- Passes a fingertip's push to the power switch of a small drone, through its hood.
- Datum: the button's axis, with z = 0 at the free top of the switch's plunger; mm.
- Hood: a 12.0 hole in a 1.4 skin, in the floor of a shallow dish. Its outer face is at z = 3.0, its flat underside at z = 1.6 and 13.4 in diameter.
- Switch: 3 mm plunger, 0.3 travel, about 2 N. Its 6 × 6 body ends at z = −0.7.
- A soft foam disc, 4 in diameter and 1.5 thick, is stuck under the button and stands on the plunger, squeezed by 0.5. It takes up tolerances and may give 0.6 before the plunger moves.
- The finger must find the button by touch. It must neither fall out nor rattle.
- It is put into the hood from below. 50,000 a year, dry outdoor use.

The foam already pushes upward, so the button needs only a shoulder to stop on. A 13.2 mm flange, 1 mm thick, bears on the hood's underside and overlaps the hole by 0.6 mm all round. The 11.6 mm body leaves 0.2 mm in the hole at each side.

The top stands 0.7 mm above the dish floor, with a 0.4 mm round on its edge, so a finger finds it.

Underneath, the button is hollow with a 1.2 mm wall and roof, to keep sink marks on the visible face small. A central stud ends 1.0 mm above the plunger. There the 1.5 mm foam is squeezed by the 0.5 mm asked for. The flange clears the switch body by 1.3 mm, more than the 0.9 mm that foam and plunger can give together.

A solid stud would be 3.4 mm thick, nearly three times the roof, and would leave a sink mark in the middle of the top. So the stud has a 2.0 mm blind hole from below, 1.5 mm deep up to the roof, which leaves it a 0.7 mm wall. The 3 mm plunger overlaps this ring by 0.5 mm all round, so the foam is still pressed between the two.

PC-ABS suits a visible, much-touched piece. The mould parts through the flange and needs no slide. Without draft, the body's side and the hollow might scuff or stick. So both have 1°, narrowing toward the top, which takes less than 0.04 mm from each side and widens the gap in the hole to 0.22 mm at the dish floor.

The part in CadQuery (millimetres):

```python
"""Button. Here z counts from the ground under the drone's feet; the plunger's free top, the brief's z = 0, is at Z_PLUNGER = 59.3."""

import math
import cadquery as cq

WALL = 1.5
RIB_DRAFT = 0.6
BUTTON_DRAFT = 1  # of the body's side and the hollow
SMALL_T = 1
Z_BUTTON_BOARD = 54
SWITCH_H = 4.3  # C&K PTS645SM43
BUTTON_D = 11.6
Z_BUTTON = 62.3
BUTTON_PROUD = 0.7
CUSHION_D, CUSHION_T, CUSHION_SQUEEZE = 4, 1.5, 0.5
STUD_BORE = 2  # leaves the stud a 0.7 wall, against a sink mark in the top


def lean(height, angle):
    """How far a drafted wall of that height leans."""
    return abs(height) * math.tan(math.radians(angle))


def turn(*steps):
    """A round feature through steps (diameter, z), revolved about Z."""
    profile = [(0, steps[0][1]), *((d / 2, z) for d, z in steps), (0, steps[-1][1])]
    return cq.Workplane("XZ").polyline(profile).close().revolve(360, (0, 0, 0), (0, 1, 0))


Z_FLANGE = Z_BUTTON - WALL + 0.1
Z_PLUNGER = Z_BUTTON_BOARD + SMALL_T + SWITCH_H
Z_CUSHION = Z_PLUNGER - CUSHION_SQUEEZE
Z_FACE = Z_BUTTON + BUTTON_PROUD
Z_ROOF = Z_FACE - 1.2  # the roof's underside
Z_STUD = Z_CUSHION + CUSHION_T  # the stud's tip
STUD_D = CUSHION_D - 0.6

body = turn(
    (BUTTON_D + 1.6, Z_FLANGE - 1),
    (BUTTON_D + 1.6, Z_FLANGE),
    (BUTTON_D, Z_FLANGE),
    (BUTTON_D - 2 * lean(Z_FACE - Z_FLANGE, BUTTON_DRAFT), Z_FACE),
)
body = body.faces(">Z").edges().fillet(0.4)

hollow = turn(
    (BUTTON_D - 2.4, Z_FLANGE - 1),
    (BUTTON_D - 2.4 - 2 * lean(Z_ROOF - Z_FLANGE + 1, BUTTON_DRAFT), Z_ROOF),
)
stud = turn(
    (STUD_D, Z_STUD),
    (STUD_D + 2 * lean(Z_BUTTON - Z_STUD, RIB_DRAFT), Z_BUTTON),
)
bore = turn(  # widens toward its mouth
    (STUD_BORE + 2 * lean(Z_ROOF - Z_STUD, RIB_DRAFT), Z_STUD),
    (STUD_BORE, Z_ROOF),
)

result = body.cut(hollow).union(stud).cut(bore)
```
